Design the fixed half of the end stop for a robot's first axis, 150 a year. It is bonded into a pocket in an aluminium ring, from 47.5 to 71 mm from the axis, 28 mm wide and 14 deep, with 4.5 mm corner radii. A groove 10 mm deep, between radii 47.5 and 60.5, runs into the pocket from both sides. In it travels a steel lug with a blade 6 mm thick, between radii 48 and 60, whose tip stays 1 mm off the groove's floor. The blade must be stopped at 171° to either side, counted from the point opposite the pocket, by a 3 mm elastic pad on each side. Drive torque presses with 1.35 kN; a runaway may reach 20 kN.

Both stops lie 9° from the pocket's middle, so one wedge serves both directions. Each face is parallel to the blade as it arrives, set back by half the blade and the pad: 3 + 3 = 6 mm. That makes the wedge about 5 mm thick at 54 mm radius, thinner toward the axis.

Such a wedge on its floor alone would bend: 20 kN × 5.3 mm on a root 14.9 long and 5.3 thick gives about 1,500 MPa. So it also runs into an outer wall, 8.4 mm thick, beyond the blade's path. This wall bears on the pocket where the groove hasn't cut its sides away. The floor is 4 mm thick, level with the groove's.

The block is milled from quenched and tempered 42CrMo4, so no hardening follows to distort it, and blackened. It is 0.16 mm smaller than the pocket, room for the adhesive. The channels have 2.5 mm corners for the cutter.

The model, in CadQuery:

```python
"""J1 stop block. A wedge across the groove, tied to a floor and an outer wall."""

import math

import cadquery as cq

RANGE = {"J1": (-170, 170), "J2": (-65, 160), "J3": (-216, 36), "J4": (-200, 200), "J5": (-225, 45), "J6": (-360, 360)}
STOP_DEPTH, STOP_PAD = {"J1": 10, "J2": 14, "J3": 12}, {"J1": 3, "J2": 4, "J3": 4}
STOP_MARGIN = 1
LUG_BLADE = 6
STOP_BLOCK = (47.5, 71, 14, 14)
BLOCK_WALL_X = 62.5
BLOCK_PLAY = 0.16  # across the block in its milled pocket; the adhesive fills it

J1_STOP = RANGE["J1"][1] + STOP_MARGIN


def block_outline(play=0):
    inner, outer, half, _ = STOP_BLOCK
    return (
        cq.Sketch()
        .push([((inner + outer) / 2, 0)])
        .rect(outer - inner - play, 2 * half - play)
        .reset()
        .vertices()
        .fillet(4.5 - play / 2)
    )


BLOCK_FLOOR = STOP_BLOCK[3] - STOP_DEPTH["J1"]
BLOCK_ANGLE = math.radians(180 - J1_STOP)  # the blade's middle line as it meets its pad
BLOCK_OFFSET = LUG_BLADE / 2 + STOP_PAD["J1"]


def block_channel():
    """The lug's way up to one face of the wedge."""
    edge = [
        (x, x * math.tan(BLOCK_ANGLE) - BLOCK_OFFSET / math.cos(BLOCK_ANGLE))
        for x in (STOP_BLOCK[0] - 5, BLOCK_WALL_X)
    ]
    return (
        cq.Workplane("XY", origin=(0, 0, BLOCK_FLOOR))
        .polyline([*edge, *((x, STOP_BLOCK[2] + 5) for x, _ in edge[::-1])])
        .close()
        .extrude(STOP_DEPTH["J1"])
        .edges("|Z")
        .fillet(2.5)
    )


channel = block_channel()

result = (
    cq.Workplane("XY")
    .placeSketch(block_outline(BLOCK_PLAY))
    .extrude(STOP_BLOCK[3])
    .cut(channel)
    .cut(channel.mirror("XZ"))
)
```
